- Closes the gap round an optical encoder's disc against dust and light, and centres its infrared emitter over the tracks.
- Datum: rear face of the encoder housing's round plate, 56 mm across and 3 thick; 0° points to the emitter.
- Main board: 58 mm across, underside at 11.5, resting on three posts at radius 24, at 60°, 180° and 300°, which taper from 6 mm at the foot to 5.4 at the top. The ring must not lift it.
- Emitter: hangs from the board at radius 16.5. Can 4.7 mm, flange 5.4 with its face at 11, a 1 mm wide tab reaching 3.7 at −45°, lens end at 5.8.
- Connector under the board: 2.1 × 11.4 mm, centred at radius 24.5, 4.3 high.
- Disc: 39 mm across, top at 5. A detector board below it reaches radius 26.8.
- 6,000 a year, up to 100 °C, no load.

A thin wall, a shelf and a shaped socket in one piece point to moulding. Black polycarbonate blocks stray light and keeps its shape at 100 °C.

The wall has a 55 mm bore, clear of the detector board. A 2 mm skirt slips over the housing plate and centres the ring for bonding. The ring ends 11.25 mm above the plate, so the board rests on its posts with 0.25 mm to spare.

On the emitter's side a 1.6 mm shelf carries a socket 8 mm across, bored 4.95 mm for the can. A recess 1 mm deep, with a notch for the tab, takes the flange. The socket stops 1.75 mm above the disc. A slot in the shelf lets the connector through.

Two prongs straddle the post at 180°, but set the ring's angle only roughly. They stand 6.5 mm apart, so the ring can turn 1.2° either way. Alone, they would let the socket shift by 0.36 mm, and the can has only about 0.1 mm round it, so the emitter might not enter. Even prongs without play would leave 0.17 mm, as the skirt has 0.1 mm of play round the plate. The ring is therefore bonded with a 4.8 mm gauge pin in the socket, whose bore narrows to 4.83 mm. A plate located on the posts holds the pin at radius 16.5 and 0°, and this puts the emitter over the tracks. The pin reaches 5 mm below that plate, through the socket and 1.5 mm short of the disc.

The part in FreeCAD (millimetres):

```python
"""Dust ring. It screens the gap between housing and main board, and guides the emitter over the tracks, at +X."""

import math
import FreeCAD as App
import Part
from FreeCAD import Vector

CARRIER_D = 56
CARRIER_PLATE = (9, 12)
BOARD_AT = 23.5
OPTICS_R = 16.5
HEADER_R = 24.5
HEADER_PITCH = 1.27
HEADER_WAYS = 9
LED_FLANGE_D = 5.4
LED_CAN_D = 4.7
LED_TAB_R, LED_TAB_W, LED_TAB_ANGLE = 3.7, 1, -45
LED_STANDOFF = 0.5  # it is soldered on a gauge, so that its metal can stands clear of its pads
DUST_D, DUST_BORE, DUST_SKIRT = 59.4, 55, 2


def outline(x, y, length, width, radius, z):
    """A closed rectangular outline from its low corner, with rounded corners if radius is not 0."""
    x2, y2 = x + length, y + width
    if not radius:
        return Part.makePolygon([Vector(x, y, z), Vector(x2, y, z), Vector(x2, y2, z), Vector(x, y2, z), Vector(x, y, z)])
    centres = [(x + radius, y + radius, 180), (x2 - radius, y + radius, 270), (x2 - radius, y2 - radius, 0), (x + radius, y2 - radius, 90)]
    arcs = [Part.makeCircle(radius, Vector(cx, cy, z), Vector(0, 0, 1), a, a + 90) for cx, cy, a in centres]
    edges = []
    for arc, following in zip(arcs, arcs[1:] + arcs[:1]):
        edges += [arc, Part.makeLine(arc.Vertexes[-1].Point, following.Vertexes[0].Point)]
    return Part.Wire(edges)


def tapered(x, y, length, width, radius, depth, taper=1):
    """A rectangular block down from the top of the ring, narrowing with depth."""
    inset = depth * math.tan(math.radians(taper))
    top = outline(x, y, length, width, radius, DUST_H)
    bottom = outline(x + inset, y + inset, length - 2 * inset, width - 2 * inset, max(radius - inset, 0), DUST_H - depth)
    return Part.makeLoft([top, bottom], True, True)


def turned(*points):
    """A round piece from its half section, as (radius, z)."""
    section = [Vector(x, 0, z) for x, z in points]
    return Part.Face(Part.makePolygon(section + section[:1])).revolve(Vector(0, 0, 0), Vector(0, 0, 1), 360)


def bosses(places, d, start, end, draft=2):
    """Tapered bosses or cored holes, d across at start."""
    tip = d / 2 - abs(end - start) * math.tan(math.radians(draft))
    return [Part.makeCone(d / 2, tip, abs(end - start), Vector(x, y, start), Vector(0, 0, end - start)) for x, y in places]


DUST_H = BOARD_AT - CARRIER_PLATE[1] - 0.25  # the main board sits on its posts, clear of the ring
HOLDER_T, HOLDER_L, HOLDER_D = 1.6, 4.5, 8
HOLDER_RECESS = 0.5 + LED_STANDOFF  # for the emitter's flange and its tab
HEADER_L = HEADER_WAYS * HEADER_PITCH
HEADER_SLOT = (2.9, HEADER_L + 1)

r = DUST_BORE / 2
ring = turned((CARRIER_D / 2 + 0.15, -DUST_SKIRT), (DUST_D / 2, -DUST_SKIRT), (DUST_D / 2 - 0.7, DUST_H), (r - 0.2, DUST_H), (r, 0), (CARRIER_D / 2 + 0.1, 0))

holder_w = HEADER_L + 4.5
holder = tapered(OPTICS_R - HOLDER_D / 2 - 0.5, -holder_w / 2, r, holder_w, 1.5, HOLDER_T)
holder = holder.common(Part.makeCylinder(r + 0.5, DUST_H))
ring = ring.fuse([holder] + bosses([(OPTICS_R, 0)], HOLDER_D, DUST_H - HOLDER_T, DUST_H - HOLDER_L, 1)).removeSplitter()

for hole in bosses([(OPTICS_R, 0)], LED_FLANGE_D + 0.3, DUST_H, DUST_H - HOLDER_RECESS, 1):
    ring = ring.cut(hole)
for hole in bosses([(OPTICS_R, 0)], LED_CAN_D + 0.25, DUST_H - HOLDER_RECESS, DUST_H - HOLDER_L, 1):
    ring = ring.cut(hole)

tab_w = LED_TAB_W + 0.6
tab = tapered(0, -tab_w / 2, LED_TAB_R + 0.5, tab_w, 0.5, HOLDER_RECESS)
tab.rotate(Vector(0, 0, 0), Vector(0, 0, 1), LED_TAB_ANGLE)
tab.translate(Vector(OPTICS_R, 0, 0))
ring = ring.cut(tab)

ring = ring.cut(tapered(HEADER_R - HEADER_SLOT[0] / 2, -HEADER_SLOT[1] / 2, HEADER_SLOT[0], HEADER_SLOT[1], 0.5, HOLDER_T))

# a fork round one post clocks it roughly, with 0.5 of play on each side; a gauge pin in the socket sets it while it is bonded
fork = [tapered(-r + 1.5 - 3.4 / 2, side * 3.9 - 1.3 / 2, 3.4, 1.3, 0, 5) for side in (1, -1)]
ring = ring.fuse(fork).removeSplitter()

result = ring
Part.show(result)
```
